Five thin leads run past a spinning rotor inside a joint module, and nothing may let them touch it. Three are 1 mm thick and two 0.8, lying side by side.

Measure from the module's axis and from its back, z = 0. The leads lie in a straight groove in the aluminium case, 7 wide, whose flat floor is 26.8 from the axis. The case's bore is 49.6 across and the rotor's outside is 48.6; it turns at up to 2,400 rpm. The stretch to be guarded runs from z = 11, where the case ends, to z = 25, where a ledge begins. The leads are laid in before the piece goes in from the back, and it should stay put for the module's life. We need 1,500 a year.

The groove already gives a floor and two sides, so what is missing is a lid toward the rotor. I make it a channel, open toward the groove's floor, that slides in over the leads from the back. It is bonded there.

Outside it is 6.6 wide, 2 deep and 14 long. Its inner face lies at 24.8 from the axis, level with the bore, which leaves 0.5 to the rotor. Walls of 0.8 leave a room 5 wide and 1.2 deep. The leads need 3 × 1 + 2 × 0.8 = 4.6 side by side, so they fit in one layer and can't cross.

PA12 insulates and has no sharp edge to cut the leads. Sintering from powder makes the thin channel in one step, and many fit in one build, so no mould is needed.

The model, in build123d:

```python
"""Lead guide small."""

import math
from collections import namedtuple
from dataclasses import dataclass, replace
from functools import cache
from build123d import *

PIN_SEAT = 4


@dataclass(frozen=True)
class Module:
    """A planetary joint module. Its mounting face is z = 0, and the output looks along +z."""

    size: str  # of its motor and plug plate
    front: str  # of its front ring, output flange, output bearing, lead guide and rear cover
    case: str
    stages: tuple  # ratio and face width of each, from the output
    peak: float  # N m at the output, held to this by the drive's current limit
    d: float
    ring: float  # length of the front ring
    notch: float  # depth of its screw notches
    spigot: float
    head: float  # of the output flange
    bearing: tuple  # at the output: bore, outside, width
    lip: float  # from the face to that bearing
    shoulder: float  # that its inner ring lies between
    z_scale: float  # the back of the output encoder's ring
    pin: float  # the carrier's six drive pins; they slip into the output flange, and are bonded there
    pin_pcd: float
    gear_d: float
    gear: float  # length of the reducer
    stator_d: float
    stator: float  # over the end turns
    teeth: int
    poles: int
    holes: int
    phase: float  # angle of the first mounting hole
    key: float  # angle of the keyway, which also takes the leads
    screw: float  # on the case and the output
    mount_pcd: float
    output_pcd: float
    grip: float  # of the output screws
    ring_screw: float
    ring_pcd: float
    edge: float  # chamfer round the face

    name = property(lambda m: f"{m.ratio}:1" + " base" * (m is BASE))
    ratio = property(lambda m: round(math.prod(ratio for ratio, _ in m.stages)))
    pitch_d = property(lambda m: m.gear_d - 5)  # of the ring gear
    stack = property(lambda m: m.stator - 2 * END_TURNS)
    motor = property(lambda m: AIR_GAP_SHEAR * math.pi / 2 * m.stator_d**2 * m.stack / 1000)  # N m, for any length of time
    rated = property(lambda m: math.floor(min(m.motor * m.ratio * EFFICIENCY[len(m.stages)], m.flanks)))
    lip_bore = property(lambda m: m.head + 3)
    scale = property(lambda m: "small" if m.head == WRIST.head else "large")  # its encoder ring
    rotor_d = property(lambda m: m.stator_d + 2 * (AIR_GAP + MAGNET_WALL + YOKE_WALL))
    motor_bore = property(lambda m: m.rotor_d + 1)
    cover_pcd = property(lambda m: (m.motor_bore + m.d) / 2)
    key_to = property(lambda m: m.d / 2 - 1.7)
    z_gear = property(lambda m: -m.lip - m.bearing[2])
    z_hub = property(lambda m: m.z_gear + (-SHIM if m is BASE else HUB_SHIM[2]))  # the output flange's back
    z_carrier = property(lambda m: min(m.z_hub, m.z_gear))
    z_screw = property(lambda m: m.z_gear + PIN_SEAT + CENTRE_GRIP)
    z_seat = property(lambda m: m.z_gear - m.gear - SEAT_DISC)
    z_rotor = property(lambda m: m.z_seat - SEAT_STEP - m.stator)
    z_seam = property(lambda m: m.z_rotor - 3.5)
    length = property(lambda m: COVER_LENGTH - m.z_seam)

    @property
    def flanks(self):
        """N m that the sun of the output stage endures, against three planets."""
        ratio, face = self.stages[0]
        sun = self.pitch_d / (ratio - 1)
        planet = (self.pitch_d - sun) / 2
        force = (FLANK_PRESSURE / ZONE_FACTOR) ** 2 * face * sun * planet / (planet + sun)
        return 3 * force * (sun + planet) / 1000


AIR_GAP_SHEAR, END_TURNS = 0.0138, 1.5  # N/mm2; the coils' height beyond the iron
EFFICIENCY = {1: 0.94, 2: 0.72}  # by the number of stages
FLANK_PRESSURE, ZONE_FACTOR = 1500, 474  # ISO 6336, case-hardened steel at 20 degrees
SHIM = 0.2  # DIN 988, picked from 0.1 to 0.5 so that the ring gear backs the pressed output bearing
LEDGE = (1.5, 2)  # in the case, behind the stator seat: width and thickness
CENTRE_GRIP = 6.2
HUB_SHIM = (10, 16, 0.3)  # DIN 988, picked so that the carrier's rim nips the bearing's inner ring by 0.02
KEY_WIDTH = 7
SEAT_DISC = 2
SEAT_STEP = 1.5
AIR_GAP, MAGNET_WALL, YOKE_WALL = 0.3, 1.5, 1
COVER_LENGTH = 11
GUIDE_WALL = 0.8  # of the lead guide, between the leads and the rotor
WRIST = Module("small", "small", "short", stages=((10, 4),), peak=7, d=57, ring=7, notch=3, spigot=41, head=34, bearing=(30, 41, 5), lip=6, shoulder=32, z_scale=-4,
               pin=3, pin_pcd=20, gear_d=45, gear=7, stator_d=43, stator=11, teeth=24, poles=28, holes=6, phase=90, key=195, screw=3, mount_pcd=50, output_pcd=27, grip=7,
               ring_screw=2.5, ring_pcd=51, edge=0.3)
STRONG = replace(WRIST, case="long", stages=((5, 6.5), (8, 2)), peak=27, gear=14)
BASE = replace(STRONG, front="base", case="base", stages=((5, 5.5), (8, 2)), d=64, ring=18, notch=4, spigot=44, head=38, bearing=(30, 55, 10), shoulder=37,
               pin=5, pin_pcd=21, mount_pcd=51.5, output_pcd=32, ring_pcd=59.5)


def spun(plane, angle, x=0):
    """The plane moved along its x and turned about its normal."""
    return Plane(plane.location * Pos(x, 0, 0) * Rot(0, 0, angle))


Round = namedtuple("Round", "x y r")


def outline(*nodes):
    """A face through corners (x, y) or (x, y, radius), drawn anticlockwise round any Round among them."""
    radii = [n.r if isinstance(n, Round) else 0 for n in nodes]
    centres = [Vector(n[0], n[1]) for n in nodes]
    lines = []
    for k, (a, ra) in enumerate(zip(centres, radii)):
        b, rb = centres[(k + 1) % len(nodes)], radii[(k + 1) % len(nodes)]
        out = (b - a).normalized().rotate(Axis.Z, -math.degrees(math.acos((ra - rb) / (b - a).length)))
        lines.append(Edge.make_line(a + out * ra, b + out * rb))
    arcs = [Edge.make_tangent_arc(lines[k - 1] @ 1, lines[k - 1] % 1, lines[k] @ 0) for k, r in enumerate(radii) if r]
    face = Face(Wire(lines + arcs))
    for node, centre, r in zip(nodes, centres, radii):
        if len(node) == 3 and not r:
            face = face.fillet_2d(node[2], [face.vertices().sort_by_distance(centre)[0]])
    return face


def strip(x0, x1, half):
    return outline((x0, -half), (x1, -half), (x1, half), (x0, half))


def prism(plane, face, depth, mode=Mode.ADD):
    """Extrudes a face that is drawn on the plane, along the plane's normal."""
    return extrude(plane * face, amount=abs(depth), dir=plane.z_dir * math.copysign(1, depth), mode=mode)


@cache
def make_lead_guide(m):
    """From z = 0 at the module's back: a channel in the keyway, which keeps the leads off the rotor."""
    bore_r, half, top = m.motor_bore / 2, KEY_WIDTH / 2 - 0.2, m.length + m.z_seat - LEDGE[1]
    keyway = spun(Plane.XY.offset(COVER_LENGTH), m.key)
    with BuildPart() as guide:
        prism(keyway, strip(bore_r, m.key_to, half), top - COVER_LENGTH)
        prism(keyway, strip(bore_r + GUIDE_WALL, m.key_to + 1, half - GUIDE_WALL), top, Mode.SUBTRACT)
    return guide.part


result = make_lead_guide(WRIST)
```
